- This wall closes one open end of a battery box and holds its service door. Datum: the wall's front lower corner; sizes run rearward, then up.
- It covers the box's folded tub, 500 × 278.5 outside, whose lower corners are rounded 2.7. The deck lies on its top edge.
- Through the door must pass: an electronics tray 180 wide × 192 high, pushed straight in, centred at (235, 117); a battery 165 wide × 170 high, lifted 22 from a floor at 1.2; and a rigid strap 236 long.
- Hinge barrels, 10 across, are welded on at 84 rearward, 42 and 192 up.
- A foam gasket 9 wide runs round the opening.
- An M12 cable gland sits at (50, 239).
- Outdoors, in rain; hands reach in. 600 a year.

The outline is given, so the opening is the real choice. The tray needs 192 of height and the strap 236 of width. An opening of 250 × 200, centred on the tray at (235, 117), leaves 4 above and below the tray and 7 at each end of the strap. The lifted battery clears the sill by 6.

Its front edge then lies at 110. The gasket reaches to 101, clear of the hinge barrels, which end at 89. Corners of R8 let the gasket follow the edge.

I laser-cut the wall from 1.2 mm DC01, which welds and takes powder well. It stays flat, since tub and deck brace it on all four edges. Hands and wires pass the opening, so its edge and the outline are broken by 0.3 on both faces. The 12.2 gland hole stays square.

The part in build123d (millimetres):

```python
"""Door side. X runs rearward and Y up; the wall's front lower corner, the brief's datum, is at (-275, 20)."""

from build123d import *

DECK = 550
DECK_Z = 300
DECK_T = 1.5
BOX, BOX_T, BOX_BEND = 500, 1.2, 1.5  # wall thickness
EDGE_BREAK, SMALL_HOLE = 0.3, 100  # the outline and the opening are broken on both faces; a hole under this girth, as for the gland, stays square
BOX_H = DECK_Z - DECK_T
BOX_FRONT = -DECK / 2
SKID_H = 20
OPENING, OPENING_AT = (250, 200), (-40, 137)  # the door's opening: its size, and its middle in X and Y
OPENING_R = 8
GLAND_HOLE = 12.2
SIDE_GLAND = (-225, 259)


def brushed(sheet, t, edge):
    """The sheet of thickness t with its outline and its large openings broken by edge; 0 leaves it as the laser cuts it."""
    with BuildPart(mode=Mode.PRIVATE) as piece:
        add(sheet)
        if edge:
            cuts = piece.faces().filter_by(lambda face: 2 * face.area < t * sum(e.length for e in face.edges()))
            rims = [wire for face in piece.faces() - cuts for wire in face.wires() if wire.length > SMALL_HOLE]
            chamfer([e for rim in rims for e in rim.edges() if e in cuts.edges()], edge)
    return piece.part


def side_wall():
    """Drawn flat: X is the box's depth, Y its height."""
    with BuildPart(mode=Mode.PRIVATE) as side:
        with BuildSketch() as outline:
            with Locations((BOX_FRONT, SKID_H)):
                Rectangle(BOX, BOX_H - SKID_H, align=Align.MIN)
            fillet(outline.vertices().group_by(Axis.Y)[0], BOX_BEND + BOX_T)
        extrude(amount=BOX_T)
    return side.part


edge = EDGE_BREAK

with BuildPart() as side:
    add(side_wall())
    with BuildSketch():
        with Locations(OPENING_AT):
            RectangleRounded(*OPENING, OPENING_R)
        with Locations(SIDE_GLAND):
            Circle(GLAND_HOLE / 2)
    extrude(amount=BOX_T, mode=Mode.SUBTRACT)

result = brushed(side.part, BOX_T, edge)
```
